- This part closes the wrist end of a prosthetic hand and centres the hand on a stand or a forearm socket.
- Datum: the underside of the hand's wrist plate. A round pilot of 17.96 mm stands 1.5 mm down from it, and a 4 × 12 mm plug, 3.4 mm off centre, has to pass below.
- The plate has three M3 threads on a radius of 13.4 mm, at 0, 120 and 240°; the stand's screws reach them from below.
- It also has a hole for an M2.5 screw from above at x = 1, y = −17 mm. That screw's end reaches 2.4 mm below the datum.
- Two printed covers end at the datum on a circle of 50 mm.
- The stand has a recess of 21 mm, 3.5 mm deep.
- It must stay on the hand when the stand is taken off. Dry rooms, 10 a year.

Two pilots have to share one axis, one for the plate above and one for the stand below. That makes it a turned part, in 6061.

The flange is 50 mm across, so it closes the covers' edge, and 3 mm thick. Below it stands a pilot of 20.9 mm, 3 mm high, which enters the 21 mm recess with 0.1 mm of play. A bore of 18 mm runs right through. Its upper end takes the plate's pilot, and the rest lets the plug pass; the ring round it is 1.45 mm thick. Lead-ins of 0.3 mm help both pilots to find their seats.

Three holes of 3.4 mm pass the stand's screws. A fourth, threaded M2.5, takes the screw from the plate, so the disc stays on when the stand comes off. That screw ends 0.6 mm inside the underside and never touches the stand.

CAD program (CadQuery, mm):

```python
"""Wrist disc. The datum, the underside of the wrist plate, lies at z = 39, and the disc reaches down from it to z = 33."""

import math
import cadquery as cq

SCREWS = {1.6: (3, 1.6, 1.5, 0.35, 1.8, 3.4), 2: (3.8, 2, 1.5, 0.4, 2.2, 4.3), 2.5: (4.5, 2.5, 2, 0.45, 2.8, 5), 3: (5.5, 3, 2.5, 0.5, 3.4, 6.2)}
LEAD_IN = 0.3
DISC_Z, DISC_D, DISC_T = 36, 50, 3
DISC_PILOT_D, DISC_PILOT_H = 21, 3
STAND_SCREWS = [(13.4 * math.cos(math.radians(a)), 13.4 * math.sin(math.radians(a))) for a in (0, 120, 240)]  # through stand and disc into the wrist plate
DISC_SCREW = (1, -17)
PLATE_Z = DISC_Z + DISC_T
PLATE_PILOT_D = 18

DISC_FOOT, DISC_PILOT_R = DISC_Z - DISC_PILOT_H, DISC_PILOT_D / 2 - 0.05
DISC_OUTSIDE = [(DISC_PILOT_R - LEAD_IN, DISC_FOOT), (DISC_PILOT_R, DISC_FOOT + LEAD_IN), (DISC_PILOT_R, DISC_Z), (DISC_D / 2 - LEAD_IN, DISC_Z), (DISC_D / 2, DISC_Z + LEAD_IN), (DISC_D / 2, PLATE_Z)]
DISC_BORE = [(PLATE_PILOT_D / 2 + LEAD_IN, PLATE_Z), (PLATE_PILOT_D / 2, PLATE_Z - LEAD_IN), (PLATE_PILOT_D / 2, DISC_FOOT)]


def make_wrist_disc():
    return (
        cq.Workplane("XZ")
        .polyline(DISC_OUTSIDE + DISC_BORE)
        .close()
        .revolve(360, (0, 0, 0), (0, 1, 0))
        .copyWorkplane(cq.Workplane("XY", origin=(0, 0, PLATE_Z)))
        .pushPoints(STAND_SCREWS)
        .hole(SCREWS[3][4], DISC_T)
        .pushPoints([DISC_SCREW])
        .hole(2.5, DISC_T)
    )


result = make_wrist_disc()
```
